Carries a gearmotor's torque to the wave generator of a strain wave gear, in a robot's shoulder.

- Datum: the joint's mounting face; z away from the motor.
- Motor: 4 mm hexagon from z = 1 to 7. It must plug in and out along z with the joint closed.
- Lower bearing: 8 × 16 × 5 mm, z = 7.6 to 12.6.
- Between z = 13 and 21 the shaft passes a 14.8 mm opening.
- Wave generator: 9 mm bore, z = 26.5 to 44.2, with a 3 mm keyway and two M3 set screws at z = 29.5, at 90° and 180° from the key.
- Upper bearing: 9 × 14 × 3 mm from z = 44.8, above a shim that sets 0.1 mm of end float.
- About 1 N·m when blocked; 54 rpm.
- Greased, 0 to 40 °C. 2 a year.

All the seats share one axis, so I turn the shaft from 303 stainless, 46.6 mm long.

The lower journal is 7.99 mm, with a 9.2 mm collar against the bearing. A 10.2 mm body ends in a solid shoulder at z = 26.5, which stops the wave generator. Above it, one 8.99 mm diameter carries the generator, shim and upper bearing, so all three slide on from the same end.

A broached hexagon, 4.06 mm across flats and 6 mm deep, takes the motor. It is drilled to 4.2 mm first, so the broach only cuts the corners, and the drill runs 1.5 mm deeper for the chips. The journal keeps about 1.6 mm of wall outside them.

A keyway 10 mm long and 1.8 mm deep carries the torque. The two set screws press on flats 0.5 mm deep, so their burrs don't jam the generator when it is pulled off.

The part in CadQuery (millimetres):

```python
"""Large input shaft."""

import math
import cadquery as cq

CLOSE_FIT = 0.01  # at each journal, small bearing seat and spigot that centres a spline: turned to suit the bought part
EDGE = 0.3  # lead-in chamfer
WASHER_SEAT = 2
GRIP_T = 0.1
WASHER_GAP = 0.5  # between the cup washer's spigot and the input bearing; the sizes round it scatter by 0.25 at most
SHAFT_Z = 1.5
HEX_L = 6
HEX_PILOT = 4.2
HEX_CHIPS = 1.5
HEX_MOUTH = 4.9
HEX_SOCKET = 4.06  # across flats, as ISO 4762's socket for a 4 mm hexagon
ABUT = 0.6
WAVE_NOSE = 0.2  # the wave generator is shut in between the shaft's shoulder and the end shim
END_SHIM = 0.6
SHAFT_FLAT = 0.5
FLAT_L = 4
KEY_L = 10
KEY_SEAT = 1.8

spline_z = 36.5
input_bearing_bore, input_bearing_width = 8, 5
cap_bearing_width = 3
gear_width, gear_cup, gear_hub_h, gear_shaft, gear_key = 7.5, 21.3, 10, 9, 3

floor_z = spline_z - gear_cup - GRIP_T
spline_top = spline_z + gear_width
input_z = floor_z - WASHER_SEAT - WASHER_GAP - input_bearing_width
wave_z = spline_z - gear_hub_h
boss_z = spline_top + WAVE_NOSE + END_SHIM  # the underside of the cap's bearing

journal, collar = (input_bearing_bore - CLOSE_FIT) / 2, input_bearing_bore / 2 + ABUT
seat, body = (gear_shaft - CLOSE_FIT) / 2, gear_shaft / 2 + ABUT
low, top = input_z + input_bearing_width, boss_z + cap_bearing_width + EDGE

input_shaft_section = [
    (0, SHAFT_Z), (journal, SHAFT_Z), (journal, low), (collar, low), (collar, floor_z), (body, floor_z),
    (body, wave_z), (seat, wave_z), (seat, top), (0, top),
]

shaft = (
    cq.Workplane("XZ")
    .polyline(input_shaft_section)
    .close()
    .revolve(360, (0, 0), (0, 1))
    .faces("<Z or >Z")
    .edges()
    .chamfer(EDGE)
    .faces("<Z")
    .workplane(origin=(0, 0, SHAFT_Z))
    .cskHole(HEX_PILOT, HEX_MOUTH, 90, depth=HEX_L + HEX_CHIPS)
)

hex_socket = (
    cq.Workplane("XY", origin=(0, 0, SHAFT_Z))
    .polygon(6, HEX_SOCKET / math.cos(math.pi / 6))
    .extrude(HEX_L)
)
shaft = shaft.cut(hex_socket)

wave_screw_flat = (
    cq.Workplane("XY")
    .box(2 * SHAFT_FLAT, gear_shaft, FLAT_L, centered=(False, True, True))
    .translate((gear_shaft / 2 - SHAFT_FLAT, 0, wave_z + 3))
)
for angle in (0, -90):
    shaft = shaft.cut(wave_screw_flat.rotate((0, 0, 0), (0, 0, 1), angle))

# The floor of the input shaft's keyway.
key_place = cq.Plane(
    origin=(0, gear_shaft / 2 - KEY_SEAT, wave_z + 2 + KEY_L / 2), xDir=(0, 0, 1), normal=(0, 1, 0)
)
keyway = cq.Workplane(key_place).slot2D(KEY_L, gear_key).extrude(gear_key)

result = shaft.cut(keyway)
```
